A low cover stands over an air opening in the roof of a mine clearer's silencer housing. It is a folded channel of 4 mm structural steel, open side down. Outside it is 320 mm wide and 52 mm high, its two upper corners have a 10 mm outside radius, and it is 219 mm long. Air passes through slots in its sides. Both ends are open and need closing against thrown stones, rain and boots. Take the middle of the channel's foot as datum; the roof beneath is flat. At the front only 10 mm of roof is left beyond the channel. The housing gets warm and the machine lives outdoors. We need 120 a year.

The opening is a plain section, so a flat plate closes it. I cut it by laser from 4 mm S355, the same steel and thickness as the channel, so both edges take the weld heat alike.

The plate covers the channel's end instead of sitting inside it. It is 320 x 52 mm with 10 mm radii on the upper corners, flush with the outside all round. The channel's cut edge then serves as the stop when the plate is tacked, and a bend that comes out slightly off still gets covered. An inset plate would have to match the 6 mm inside radius and would show every error as a gap.

At the front it uses 4 of the 10 mm available, which leaves 6 mm of roof for a weld along the foot. The lower corners stay square, since they stand on the flat roof. There are no holes or folds, and one drawing serves both ends.

The part in build123d (millimetres):

```python
"""Cap end."""

from build123d import *

THIN = 4
CAP_HALF = 160
CAP_HEIGHT = 52


def contour(*corners, mode=Mode.ADD):
    """A closed outline in the open sketch; a corner (x, y, r) is rounded."""
    with BuildSketch(mode=Mode.PRIVATE) as shape:
        Polygon(*[corner[:2] for corner in corners], align=None)
        for x, y, radius in (corner for corner in corners if len(corner) == 3):
            fillet(shape.vertices().sort_by_distance((x, y, 0))[0], radius)
    add(shape.sketch, mode=mode)


CAP_SECTION = [(CAP_HALF, 0), (CAP_HALF, CAP_HEIGHT, 2.5 * THIN), (-CAP_HALF, CAP_HEIGHT, 2.5 * THIN), (-CAP_HALF, 0)]

with BuildPart() as part:
    with BuildSketch():
        contour(*CAP_SECTION)
    extrude(amount=THIN)

result = part.part
```
